Servomotor shaft, 3,000 rpm, 140 N m peak, with 2.5 kN sideways at the middle of its output end. Distances are from the flange face, rearward positive.

- −80 to 0: clamping hub, 38 k6, plain, M12 centre thread.
- 5.5 to 11: seal ring, bore 45.
- 22 to 47: fixed bearing, bore 45, with a 1.75 circlip in front.
- 78 to 280: rotor pack, bore 48. Its sheets, 84 to 274, have a tongue 5.9 wide and 2 high; an end plate lies on either side. An M40 x 1.5 nut, 9 wide, clamps it from the rear; the pack may come out up to 1 short.
- 298 to 317: bearing, bore 30.
- 330 to 354: resolver rotor, bore 12.7, then an M12 x 1 nut, 7.6 wide.

The rotor runs 0.6 from the stator. Annual quantity: 1,500.

Everything has to slide on from one end or the other, so the diameters fall both ways from a 56 collar between 47 and 78. The front bearing stops against one side of it and the rotor pack against the other.

C45 is strong enough. Bending is highest near the front bearing: in the 42.5 circlip groove 2,500 × 62 mm gives 21 MPa, and peak torque adds 9 MPa of shear. Between the bearings the shaft bends about 0.02, small beside the 0.6 gap.

I turn it from bar between chuck and centre, mill the keyway, and grind five seats: hub, front bearing, rotor, rear bearing and resolver. The rotor seat is 48.04 to centre the pack. A keyway 6 wide and 2.5 deep takes the torque, at about 18 MPa on the tongues. That seat ends at 279, so the nut can still pull up a pack that is 1 short. Both outside threads end in a relief.

The model, in OpenSCAD:

```openscad
// Shaft.

$fn = 96;
eps = 0.01;

BEARING_FIT = 0.012;  // k5 journals
PRESS_FIT = 0.04;  // centres the rotor stack, which goes on warm; its tongues carry the torque
PITCH_M12 = 1.75;
EDGE = 0.5;  // lead-in chamfers
FRONT_L = 75;
FRONT_BEARING = [45, 100, 25];
FRONT_BEARING_Z = 22;
HOUSING_L = 245;
STACK_Z = 84;
STACK_L = 190;
END_D = 38;
END_L = 80;
CENTRE_TAP = 28;
CENTRE_MOUTH = 13;
CENTRE_CONE_D = 18;
CENTRE_STEP = 9.5;
TAIL_CENTRE_D = 4.25;  // DIN 332 A 2
TAIL_CENTRE_L = 5;
STEP_D = 40;
STEP_L = 4;
SEAT_D = 48;
COLLAR_D = 56;
SHOULDER_D = 38;
CLIP_D = 42.5;
CLIP_GROOVE = 1.85;
STACK_NUT = [40, 58, 9];
TAKE_UP = 1;
KEY_W = 6;
KEY_DEPTH = 2.5;
PLATE_T = 6;
REAR_BEARING = [30, 72, 19];  // 6306
SPRING_L = 3;
TAIL_D = 20;
RESOLVER_BORE = 12.7;
TAIL_THREAD = 12;
TAIL_THREAD_L = 12;
RESOLVER_L = 24;
RESOLVER_ROTOR_Z = 10;
REAR_Z = FRONT_L + HOUSING_L;
STACK_END = STACK_Z + STACK_L;
RETAINER_Z = FRONT_BEARING_Z + FRONT_BEARING[2];
REAR_BEARING_Z = REAR_Z - SPRING_L - REAR_BEARING[2];
TAIL_Z = REAR_Z + RESOLVER_ROTOR_Z;
NUT_Z = TAIL_Z + RESOLVER_L;

CLIP_Z = FRONT_BEARING_Z - CLIP_GROOVE;
STACK_NUT_Z = STACK_END + PLATE_T;
SEAT_Z0 = STACK_Z - PLATE_T;
SEAT_Z1 = STACK_NUT_Z - TAKE_UP;
STACK_THREAD_END = STACK_NUT_Z + STACK_NUT[2] + 2;
STACK_RELIEF_W = 2.5;
STACK_RELIEF_D = 37.7;
KEY_Z = STACK_Z - 1;  // centre of the keyway's round end
THREAD_Z = NUT_Z - 3;
RELIEF_W = 2;
RELIEF_D = 10.5;

// radii of the ground seats
end = (END_D + 0.01) / 2;
front = (FRONT_BEARING[0] + BEARING_FIT) / 2;
seat = (SEAT_D + PRESS_FIT) / 2;
rear = (REAR_BEARING[0] + BEARING_FIT) / 2;
tail = (RESOLVER_BORE - 0.02) / 2;

rear_end = REAR_Z - 2;
tip = THREAD_Z + TAIL_THREAD_L;
core = 10.2;
cone = (CENTRE_CONE_D - CENTRE_MOUTH) / 2 / tan(30);

function lean(depth, degrees) = depth * tan(degrees);

// From the output end to the tail, as a half section of (r, z).
module shaft_profile() {
    polygon([
        [0, -END_L],
        [END_D / 2 - 1, -END_L], [end, 1 - END_L], [end, 0],
        [STEP_D / 2, 0], [STEP_D / 2, STEP_L],
        [front - EDGE, STEP_L], [front, STEP_L + 1.5], [front, RETAINER_Z],
        [COLLAR_D / 2, RETAINER_Z], [COLLAR_D / 2, SEAT_Z0],
        [seat, SEAT_Z0], [seat, SEAT_Z1 - 1], [seat - EDGE, SEAT_Z1],
        [STACK_NUT[0] / 2, SEAT_Z1], [STACK_NUT[0] / 2, STACK_THREAD_END - 1],
        [SHOULDER_D / 2, STACK_THREAD_END], [SHOULDER_D / 2, REAR_BEARING_Z],
        [rear, REAR_BEARING_Z], [rear, rear_end - 1], [rear - EDGE, rear_end],
        [TAIL_D / 2, rear_end], [TAIL_D / 2, TAIL_Z],
        [tail, TAIL_Z], [tail, THREAD_Z],
        [TAIL_THREAD / 2, THREAD_Z], [TAIL_THREAD / 2, tip - 0.8], [TAIL_THREAD / 2 - 0.8, tip],
        [0, tip]
    ]);
}

// Half section of a blind hole from z = 0 downward, with the point of a 140 degree drill.
module drilled(d, depth, mouth) {
    point = -depth - lean(d / 2, 20);
    polygon(concat(
        [[-eps, eps], [mouth[0][0], eps]],
        mouth,
        [[d / 2, -depth], [0, point], [-eps, point]]
    ));
}

module groove(d, z, w) {
    translate([d / 2, z]) square([COLLAR_D, w]);
}

module keyway() {
    hull()
        for (z = [KEY_Z, SEAT_Z1 + 3])
            translate([0, SEAT_D / 2 - KEY_DEPTH, z])
                rotate([-90, 0, 0])
                    cylinder(d = KEY_W, h = 5);
}

difference() {
    rotate_extrude()
        difference() {
            shaft_profile();

            groove(CLIP_D, CLIP_Z, CLIP_GROOVE);
            groove(STACK_RELIEF_D, SEAT_Z1, STACK_RELIEF_W);
            groove(RELIEF_D, THREAD_Z, RELIEF_W);

            // tapped centre in the output end
            translate([0, -END_L])
                mirror([0, 1])
                    drilled(core, CENTRE_TAP + 3 * PITCH_M12, [
                        [CENTRE_CONE_D / 2, 0],
                        [CENTRE_MOUTH / 2, -cone],
                        [CENTRE_MOUTH / 2, -CENTRE_STEP],
                        [6, -CENTRE_STEP],
                        [6, -CENTRE_TAP],
                        [core / 2, -CENTRE_TAP]
                    ]);

            // centre in the tail
            translate([0, tip])
                drilled(2, TAIL_CENTRE_L, [
                    [TAIL_CENTRE_D / 2, 0],
                    [1, (1 - TAIL_CENTRE_D / 2) / tan(30)]
                ]);
        }

    keyway();
}
```
